On a desktop robot arm, each of two upright cheeks is held at its lower end between an inner foot and this outer one. Positions are from the middle of the cheek's bottom edge.

1. The cheek is 36 mm wide and 6 mm thick and stands on a floor that reaches 6 mm past it.
2. Two M2.5 screws pass through cheek and inner foot, 8.5 mm to the left and right and 9 mm up. Their nuts sit in the inner foot, which is tenoned and glued into the floor.
3. A stalled shoulder servo twists the cheek in its own plane with 1.1 N m.
4. The cheek must come out for service, so this foot has to come off.
5. Dry indoor use. Two a year.

The twist puts 1.1 / 0.017 = 65 N across each screw. It lifts one screw and presses the other down. This foot isn't fastened to the floor, so the inner foot must be reckoned to hold the lifted screw alone, with the whole 65 N. Under the pressed one both feet stand on the floor, and this foot takes at most half, 32 N.

It is a 36 × 18.5 mm block routed from 6 mm MDF, as wide as the cheek and flush with the floor's edge. The 2.7 mm holes are countersunk to 5.6 mm, so flat heads lie flush. That leaves 4.55 mm of straight hole, and the board is pressed with 32 / (2.5 × 4.55) = 2.8 MPa.

It stands on the floor without glue or tenon: take out the two screws and it lifts away, and the cheek follows.

The model, in CadQuery:

```python
"""Outer foot, drawn lying on the face that meets the cheek: y is up, and z points away from the cheek."""

import cadquery as cq

BOARD = 6
CLEAR_M25 = 2.7
SINK_M25 = 5.6
CHEEK_W = 36
FOOT_H = 18.5
FOOT_SCREW_PITCH = 17
FOOT_SCREW_Z = 9
FOOT_SCREWS = [(s * FOOT_SCREW_PITCH / 2, FOOT_SCREW_Z) for s in (-1, 1)]

foot = (
    cq.Workplane("XY")
    .box(CHEEK_W, FOOT_H, BOARD, centered=(True, False, False))
    .faces(">Z")
    .workplane(origin=(0, 0, BOARD))
    .pushPoints(FOOT_SCREWS)
    .cskHole(CLEAR_M25, SINK_M25, 90)
)

result = foot
```
